Design the front cover of a lit panel meter, through which the scale is read. Datum: middle of the base's front face, z toward the reader.

- Base: 76.3 x 56.3 x 1.8 mm plate behind z = 0. Barbs 6 wide and 0.6 proud on both sides at y = -13.5 and 17.5, backs sloped 35 degrees from square. Lugs 6 wide at y = -3.5 reach x = ±39.5. A screwdriver must be able to part the two.
- Contents reach z = 8.5 at (0, -18.5). A 0.5 W lamp is inside.
- Bezel: rim bore 73.9 x 34.8 mm, 2.1 deep, centred at y = 10.25, rear face at z = 11. Two spring latches have inner faces at x = ±41.1, with eyes 5.6 wide at y = 9.5, from z = -3.7 to 1.3. They should draw the cover forward.
- 50 N push on the viewing area; 20 N rearward pull on the base.
- Keep dust out. 50,000 a year, two mould slides at most.

The scale must be seen through it and the sides must flex over barbs, so it is moulded in clear polycarbonate, which also bears the lamp's warmth.

A window 73.6 x 34.5 mm stands 2 mm forward into the bezel's rim with 0.15 clearance. The front is 2 mm thick and its inner face lies at z = 9, 0.5 clear of the contents. Behind, a rebate of 76.6 x 56.6 mm takes the base against a ledge all round, which stops dust.

Four openings through the sides catch the barbs; two slides form them. Notches for the lugs run 1 mm further forward, as a slot for the screwdriver.

On each side a 9 mm ramp spreads the latch and ends in a heel sloped 25 degrees. The latch rests halfway up it, bent out 0.5 mm, and so pulls the cover forward. Beyond the heel is a square land, 5 x 0.4 mm. Under 50 N the two lands bear 12.5 MPa.

CAD program (FreeCAD, mm):

```python
"""Cover. Origin in the middle of the ledge, which keeps out dust but not water."""

from math import radians, tan
import FreeCAD as App
import Part
from FreeCAD import Vector

DRAFT, SEAT_DRAFT = 1, 0.5
CASE_W, CASE_H, CASE_R, WALL, FRONT_WALL = 79, 59, 0.8, 2.2, 2
CASE_FRONT, CASE_BACK, SKIRT, FIT, LEAD_IN = 11, -3.5, 1.2, 0.15, 0.5
WINDOW_W, WINDOW_H, WINDOW_STEP, WINDOW_LAND = 73.6, 34.5, 2, 2  # the face that meets the bezel, or a bare panel
WINDOW_UP = CASE_H - WINDOW_LAND - WINDOW_H / 2
BEZEL_UP = 39
BEZEL_FRONT = 10.5
FLANGE_T = 2.5
COLLAR_W = 85
COLLAR_BACK = -13
COLLAR_WALL = 1.2
FLANGE_Z = BEZEL_FRONT - FLANGE_T
TOOTH_W = 5
TOOTH_L = 9
HEEL_W = 0.9
HEEL_ANGLE = 25
TOOTH_LAND = 0.4
BASE_W, BASE_H, BASE_T = CASE_W - 2 * (SKIRT + FIT), CASE_H - 2 * (SKIRT + FIT), 1.8
BARB_W = 6
BARBS_UP = (16, 47)
BARB_ANGLE = 35  # the barbs' backs, from square: they hold a pull on the terminals, and let go when pried
PRY_W, PRY_UP, PRY_GAP = 6, 26, 1  # lugs that key the cover, and against which a screwdriver lifts it

X_AXIS, Z_AXIS = Vector(1, 0, 0), Vector(0, 0, 1)


def lean(depth, draft=DRAFT):
    return depth * tan(radians(draft))


def prism(points, along):
    return Part.Face(Part.makePolygon(points + points[:1])).extrude(along)


def rounded_block(width, height, radius, depth, draft=DRAFT, origin=(0, 0, 0)):
    """A drafted block with rounded corners, which narrows towards the front."""
    inset = lean(depth, draft)
    w, h = width / 2, height / 2
    x, y = w - radius, h - radius
    across = prism(
        [Vector(-w, -y, 0), Vector(w, -y, 0), Vector(w - inset, -y, depth), Vector(-w + inset, -y, depth)],
        Vector(0, 2 * y, 0),
    )
    upright = prism(
        [Vector(-x, -h, 0), Vector(-x, h, 0), Vector(-x, h - inset, depth), Vector(-x, -h + inset, depth)],
        Vector(2 * x, 0, 0),
    )
    corners = []
    for angle, cx, cy in ((0, x, y), (90, -x, y), (180, -x, -y), (270, x, -y)):
        center = Vector(cx, cy, 0)
        corner = Part.makeCone(radius, radius - inset, depth, center, Z_AXIS, 90)
        corners.append(corner.rotated(center, Z_AXIS, angle))
    block = across.fuse([upright] + corners).removeSplitter()
    return block.translated(Vector(*origin))


def round_front(block, radius):
    front = max(block.Faces, key=lambda face: face.CenterOfMass.z)
    return block.makeFillet(radius, front.Edges)


COLLAR_INSET = lean(FLANGE_Z - COLLAR_BACK, SEAT_DRAFT) + COLLAR_WALL
LATCH_X = COLLAR_W / 2 - COLLAR_INSET


def catches(length=CASE_W + 2):
    """The room of the catches, right across the cover. Their rear edges bear on the barbs' backs, and draw the base to its ledge."""
    width = BARB_W + 4 * FIT
    depth = BASE_T - lean(FIT, BARB_ANGLE)
    return [
        Part.makeBox(length, width, depth, Vector(-length / 2, up - CASE_H / 2 - width / 2, -depth))
        for up in BARBS_UP
    ]


def pry_notches():
    w, h = SKIRT + FIT, PRY_W / 2 + LEAD_IN
    depth = PRY_GAP - CASE_BACK
    inset = lean(depth)
    # A wedge narrows along y, so it is turned to narrow along z
    notch = Part.makeWedge(-w, 0, -h, -h + inset, -w + inset, w, depth, h, h - inset, w - inset)
    notch = notch.rotated(Vector(0, 0, 0), X_AXIS, 90)
    return [
        notch.translated(Vector(side * (BASE_W / 2 + FIT + SKIRT), PRY_UP - CASE_H / 2, CASE_BACK))
        for side in (1, -1)
    ]


flare = 2 * lean(CASE_FRONT - CASE_BACK, SEAT_DRAFT)
window_y = WINDOW_UP - CASE_H / 2
bezel_y = BEZEL_UP - CASE_H / 2

cover = round_front(
    rounded_block(CASE_W + flare, CASE_H + flare, CASE_R, CASE_FRONT - CASE_BACK, SEAT_DRAFT, (0, 0, CASE_BACK)),
    0.3,
)
cover = cover.fuse(rounded_block(WINDOW_W, WINDOW_H, 0.6, WINDOW_STEP, origin=(0, window_y, CASE_FRONT)))


# Teeth for the bezel's latches
def tooth_outline(width, height, z):
    x, y = width / 2, height / 2
    corners = [(-x, -y), (x, -y), (x, y), (-x, y), (-x, -y)]
    return Part.makePolygon([Vector(cx, bezel_y + cy, z) for cx, cy in corners])


teeth = Part.makeLoft(
    [
        tooth_outline(2 * (LATCH_X + HEEL_W + TOOTH_LAND), TOOTH_W, CASE_BACK),
        tooth_outline(CASE_W, TOOTH_W - 2 * lean(TOOTH_L), CASE_BACK + TOOTH_L),
    ],
    True,
)
cover = cover.fuse(teeth).removeSplitter()

cavity = round_front(
    rounded_block(CASE_W + flare - 2 * WALL, CASE_H + flare - 2 * WALL, CASE_R, CASE_FRONT - FRONT_WALL),
    0.4,
)
cover = cover.cut(cavity)
cover = cover.cut(
    rounded_block(
        WINDOW_W - 2 * FRONT_WALL,
        WINDOW_H - 2 * FRONT_WALL,
        0.4,
        WINDOW_STEP,
        origin=(0, window_y, CASE_FRONT - FRONT_WALL),
    )
)

# Rebate for the base, with a lead-in, four catches for its barbs and two notches for its lugs
cover = cover.cut(
    rounded_block(BASE_W + 2 * FIT, BASE_H + 2 * FIT, 0.6, -CASE_BACK, SEAT_DRAFT, (0, 0, CASE_BACK))
).removeSplitter()
rim = []
for edge in cover.Edges:
    box = edge.BoundBox
    if (
        box.ZMax < CASE_BACK + 0.1
        and max(-box.XMin, box.XMax) < CASE_W / 2
        and max(-box.YMin, box.YMax) < CASE_H / 2
    ):
        rim.append(edge)
cover = cover.makeChamfer(LEAD_IN, rim)
cover = cover.cut(catches() + pry_notches()).removeSplitter()

# Sloped heels behind the teeth
heel_y = bezel_y - TOOTH_W / 2
heel = prism(
    [
        Vector(CASE_W / 2, heel_y, CASE_BACK),
        Vector(LATCH_X, heel_y, CASE_BACK - lean(HEEL_W, HEEL_ANGLE)),
        Vector(LATCH_X + HEEL_W, heel_y, CASE_BACK),
    ],
    Vector(0, TOOTH_W, 0),
)
cover = cover.fuse([heel, heel.mirror(Vector(0, 0, 0), X_AXIS)]).removeSplitter()

result = cover
Part.show(result)
```
